- Role: the straight part of a robot's forearm, between an elbow casting and a wrist flange.
- Datum: the elbow's shoulder, z along the tube. The wrist's spigot starts at z = 180 and has no shoulder; only its tip, at z = 155, can stop this part.
- Each neighbour has a spigot 64.9 mm across, 24 mm long at the elbow and 25 mm at the wrist.
- Each spigot carries a radial 3 mm dowel, 3.5 mm from its root, that stands out to radius 34. Both lie on one line and keep the elbow and wrist axes parallel.
- Both neighbours are 72 mm across outside, and the arm should look continuous.
- Wires run inside.
- Bending: under 56 N m held, 207 N m at starts.
- 2,000 a year, indoors, touched by people.

Stiffness and a true fit at both ends decide this part. I start from 6061 tube, turn it to 72 mm outside and 180 mm long, and bore a 65 mm seat 25 mm deep in each end. The bottom of the wrist's seat stops on the spigot's tip. Between the seats the bore stays at 63 mm, so the wall is 4.5 mm there and 3.5 mm at the joints.

The spigots are glued in, with 0.05 mm all round. At 207 N m the shorter bond sees about 207,000 / (π × 32.5² × 24) = 2.6 MPa. Held at 56 N m along its whole length, the tube bends by less than 0.3 mrad.

A keyway 3.03 mm wide and 6 mm long in each end slides over the dowel. It reaches radius 34.5, which clears the dowel's tip and leaves 1.5 mm of wall, so nothing shows outside. The play of 0.03 mm at that radius is about 0.05° of twist. The tube is painted.

The model, in build123d:

```python
"""Forearm tube."""

import math
from functools import cache
from build123d import *

SHOULDER_OFFSET = 140.5  # J1 to the upper arm
FOREARM = 316
WRIST_OFFSET = 102.5  # forearm to J5, and J4 to J6
MODULE = dict(
    name=("Large", "Small"),
    r=(59.5, 39),  # barrel
    end=(-64.5, -49),  # its output end
    port_r=(57.5, 37),
    port=(67, 45.5),  # face of the side port
    reach=(SHOULDER_OFFSET, WRIST_OFFSET),  # to the axis of the next module
    blend=(5, 4),  # between barrel and port
    relief=(0.8, 0.8),  # arched recess on each flank
    arch=(((-0.88, 0), (-0.66, 0.33), (-0.2, 0.5), (0.4, 0.3), (0.88, 0)), ((-1.15, 0), (-1, 0.15), (-0.58, 0.3), (0, 0.52), (0.42, 0.6), (0.78, 0.4), (0.88, 0))),  # its outline, in barrel radii
    arch_foot=(4, -4),  # from the output end: the large one leaves a bead, the small one runs out and round the back
    skirt=(45, 30),  # sloping edge of the cap, on the axis
    rim=(46.5, 31),  # sloping rim under it
    top=(81, 58),  # face of the cap
    cap_edge=(7, 3.5),
    bay=(55.5, 35.5),  # inside radius
    sleeve=(47, 28.5),  # outside radius of the motor sleeve
    rib_angles=((30, 90, 150, 210, 270, 330), (45, 135, 225, 315)),  # sleeve to wall
    rib=(9, 7),
    m=(4, 3),  # thread of coupling, reducer and plate screws
    couple_r=(50, 31.5),
    couple_angles=(tuple(90 * k + s for k in range(4) for s in (15, 75)), tuple(22.5 + 45 * k for k in range(8))),
    couple_screw=(12, 10),
    twist=(10, 12),  # of the keyhole coupling
    spigot=(45, 27.5),
    locating_screw=(12, 10),
    locating_seat=(55.5, 35.5),  # radius under its head
    flange_r=(56.5, 36.5),  # also the land on the housing
    flange_rim=(4.5, 3),
    flange_web=(5.5, 4),
    gear_size=(25, 14),  # hat-type strain wave reducer
    ratio=(121, 101),
    gear_r=(55, 35),
    gear_bolt_r=(51, 32),
    gear_bolts=(12, 8),
    gear_screw=(35, 25),
    spline_r=(42.5, 25),
    spline_w=(10, 6),
    spline_bolt_r=(38.5, 22),
    spline_screw=(25, 16),
    teeth_r=(31.75, 17.8),
    race_r=(44, 26.5),  # crossed roller bearing
    race_w=(18, 13),
    race_step=(3, 2),  # its inner ring stands out so far
    brim=(3, 2.5),  # flexspline's brim
    brim_r=(45, 28),  # its centring bore
    front_t=(5, 3.5),  # front plate
    rear_t=(7, 5),  # rear plate
    rear_bolt_r=(50.5, 31),
    rear_screw=(16, 12),
    stator_r=(42.5, 25),
    stack=(23, 14),
    coil=(5.5, 4),  # end windings
    slots=(18, 12),
    poles=(20, 14),
    gap_r=(31.5, 17.5),  # stator bore
    rotor_r=(25.5, 13),  # rotor bore
    shaft_r=(15, 8.5),  # bearing bore
    nose_r=(13, 7.5),  # seat of the wave generator
    nose_shoulder=(0.8, 0.5),
    tail_r=(13, 8),  # seat of the brake hub, and outside of the inner seal
    press=(0.04, 0.03),  # interference of both seats
    shaft_bore=(11, 6.5),
    bearing_r=(21, 13),  # also the seal's
    bearing_w=(7, 5),  # also the seal's
    tube_r=(10, 6),  # wire tube
    tube_bore=(8, 4.25),
    mouth=(8, 5),  # its bore at the output flange, where the small one takes a bush
    tube_flange=((19, 3), (13.5, 2)),  # radius and thickness
    tube_bolt_r=(15.5, 10.5),
    tube_screw=(8, 6),  # M3 with button heads, which leave the wires no edge
    tail_bearing_r=(13.5, 9),  # 6704 and 6701, between brake hub and wire tube
    inner_seal_w=(4, 3),
    gear_seals=((34, 47, 10.5), (19.2, 29.2, 6.5)),  # radii of the O-rings on the reducer's two faces, inside its screws, and round the wire tube
    hub_r=(17.5, 11),  # brake hub under the star
    hub_flange=(23, 14),  # also the friction discs and pressure rings
    clip=((16.5, 1.5), (10.5, 1.2)),  # DIN 471: groove radius and thickness
    bearing_spring=((4, 0.8, 0.65), (3, 0.5, 0.55)),  # wave washer: waves, thickness, squeeze; 215 and 70 N hold the rotor against the wave generator's thrust
    brake_spring=((3, 0.6, 0.75), (3, 0.35, 0.7)),  # 115 and 46 N
    knob=(28, 21),  # length of the release knob, which stands above the cable bracket
    star_arm=(12.5, 6.5),  # the arms that strike the brake pin taper from this width at the hub
    star_root=(10, 5),  # their blend into the star's ring
    pin_r=(34, 21.5),  # brake pin from the axis
    brake_angle=(112, 98),  # the motor leads leave at minus this
    ring_r=(19, 14.5),  # encoder rings of 32 pole pairs
    pole=(1.5, 1.28),  # their pole width
    board_bore=(10.2, 7),
    board_angles=((75, 195, 285, 345), (20, 150, 282)),  # the board's own standoffs
    post_r=(49, 30.5),  # standoffs and cap screws
    post_angles=((45, 135, 225, 315), (60, 180, 300)),
    posts=((40, 15), (35, 8)),  # under the cable bracket and the cap; they pass the board without touching it
    way_w=(12, 9),  # notch for the wires from the port
    brake_way=(96, 124),  # angle of the board's notch for the brake leads
    sockets=(dict(J1=(32, -16, 90), J2=(-32, -16, 90), J3=(37, 16, 0), J4=(-32, 16, 0), J5=(13.5, -30, 0), J6=(4, 37, 0), J7=(-6, -48, 90)),
             dict(J1=(20, -11, 90), J2=(-22, -9, 295), J3=(21, 12, 0), J4=(-22, 8, 0), J5=(3, -21.5, 90), J6=(-11, 17, 0), J7=(10, -18, 90))),  # x, y, heading
    grommet=((7.5, 10, 12.5), (4, 6, 8)),  # radius of its bore, its hole and its flanges
    sliding_t=(1.2, 0.8),  # sliding ring
    band_t=(1.8, 1.7),  # seam band
    band_stretch=(1.15, 0.75),  # it is moulded 2 % under size
    bundle_r=(2, 2),  # a wire set
    tie_r=((20, 28), (15.5,)),  # ties on the cable bracket's arm, at the end of the slack loops
    lead_in=(20, 15),  # where the wires come down in front of a terminal
    tails=(dict(port=(75, 55), tube=(48, 28), leads=(42, 41, 22, 50)), dict(port=(55, 45), tube=(55, 26), leads=(37, 34, 28, 42))),  # free lengths: power and bus; winding, phases, thermistor and brake
    amps=((9, 15), (3, 5.5)),  # in a phase: the most without end, and the drive's limit, which gives the peak torque
    rated=(87, 10),  # N m, the reducer's for its full life at 2000 rpm
    peak=(207, 34),
    speed=(150, 180),  # degrees a second
)
SEAM_LAP = 1.8
SEAM_PLAY = 0.2
SEAT_RING = 11  # wall that carries the reducer
PILOT = 2  # centring steps
DIAPHRAGM_ROOM = 1.2  # of the flexspline's brim, which the front plate's register leaves free
WAVE_TRAVEL = 0.3  # what a fitted wave washer has left until it is flat
LINING_T = 0.5
PRESSURE_T = 1
STAR_T = 1
ENCODER_T, ENCODER_GAP, ENCODER_HUB = 2.5, 1.4, 5  # the gap includes the reading chip
ENCODER_LIP = 1
TUBE_STEP = 0.5
TAIL_BEARING_W = 4
BOARD_T = 1.6
BOARD_POST = 20
BRACKET_T = 1.5
LINK_NOTCH = 3.03
FORE_KEYWAY = (34.5, 6)
FORE_R = 36
FORE_BORE, FORE_WAY = 32.5, 31.5  # bored seats, and the tube as drawn between them
FORE_PLUG = 25
FORE_RIM = 5
SPANNER_GAP = 4.5
SEAM_W = 3
BEND_NOSE = 78  # J3 to the forearm's first seam


class Module:
    """One column of MODULE, and the heights that follow from it, from the output to the cap."""

    def __init__(j, column):
        vars(j).update({key: pair[column] for key, pair in MODULE.items()})
        j.mate = j.port - j.reach  # coupling face of the output flange
        j.tube_foot = j.mate - j.tube_flange[1]
        j.spline = j.mate + j.flange_web
        j.race = j.spline + j.spline_w + j.race_step
        j.front = j.race + j.race_w + j.brim
        j.gear_pilot = j.front - j.brim + DIAPHRAGM_ROOM
        j.seat = j.front + j.front_t
        j.floor = j.seat + SEAT_RING
        j.front_bearing = j.seat + PILOT - j.bearing_w
        j.seal = j.front_bearing - 1.5 - j.bearing_w
        j.stator = j.seat + PILOT + 1 + j.coil
        j.stator_end = j.stator + j.stack
        j.deck = j.stator_end + j.coil + 1 + PILOT
        j.rear = j.deck + j.rear_t
        j.rear_bearing = j.rear - 2 - j.bearing_spring[1] - WAVE_TRAVEL - j.bearing_w
        j.star = j.rear + 3
        j.pressure = j.star + STAR_T + LINING_T
        j.groove = j.pressure + 2 * PRESSURE_T + j.brake_spring[1] + WAVE_TRAVEL
        j.board = j.rear + BOARD_POST
        j.motor_ring = j.board - ENCODER_GAP - ENCODER_T
        j.hub_top = j.motor_ring + ENCODER_LIP
        j.tail_bearing = j.hub_top - 0.3 - TAIL_BEARING_W
        j.tail = j.tail_bearing - 0.5 - j.inner_seal_w
        j.output_ring = j.board + BOARD_T + ENCODER_GAP
        j.tube_end = j.output_ring + ENCODER_T + ENCODER_HUB - ENCODER_LIP
        j.tube_seat = j.tube_r - TUBE_STEP
        j.bracket = j.rear + j.posts[0]
        j.boss = j.bracket + BRACKET_T + j.posts[1]
        j.seam = j.end + SEAM_LAP - SEAM_PLAY
        j.plate_r = j.bay - 1
        j.way_r = (j.sleeve + j.bay) / 2  # the wires pass between sleeve and wall
        j.tab = j.way_r - j.bundle_r - 0.5
        j.washer_t = {3: 0.5, 4: 0.8}[j.m]
        j.gear_angles = tuple((k + 0.5) * 360 / j.gear_bolts for k in range(j.gear_bolts))


SMALL = Module(1)
FORE_LENGTH = FOREARM - SMALL.port - FORE_RIM - BEND_NOSE - SEAM_W - SPANNER_GAP


def level(z):
    return Plane.XY.offset(z)


def broken(corners):
    """A half section of (r, z) corners, anticlockwise; a third number chamfers that corner."""
    points = []
    for before, corner, after in zip(corners[-1:] + corners, corners, corners[1:] + corners[:1]):
        if len(corner) == 2:
            points.append(corner)
            continue
        for other in (before, after):
            f = corner[2] / math.dist(corner[:2], other[:2])
            points.append((corner[0] + f * (other[0] - corner[0]), corner[1] + f * (other[1] - corner[1])))
    return points


def half_section(corners):
    with BuildSketch(Plane.XZ) as section:
        Polygon(*broken(corners), align=None)
    return section.sketch


def forearm_tube_section():
    return [(FORE_BORE, 0, 0.3), (FORE_R, 0, 0.3), (FORE_R, FORE_LENGTH, 0.3), (FORE_BORE, FORE_LENGTH, 0.3),
            (FORE_BORE, FORE_LENGTH - FORE_PLUG), (FORE_WAY, FORE_LENGTH - FORE_PLUG), (FORE_WAY, FORE_PLUG), (FORE_BORE, FORE_PLUG)]


def forearm_keyway():
    with BuildSketch() as keyway:
        with Locations((0, FORE_KEYWAY[0])):
            RectangleRounded(LINK_NOTCH, 6, 1.01, align=(Align.CENTER, Align.MAX))
    return keyway.sketch


@cache
def make_forearm_tube():
    with BuildPart() as tube:
        revolve(half_section(forearm_tube_section()), Axis.Z)
        for z in (0, FORE_LENGTH):
            extrude(level(z) * forearm_keyway(), FORE_KEYWAY[1], both=True, mode=Mode.SUBTRACT)
    return tube.part


result = make_forearm_tube()
```
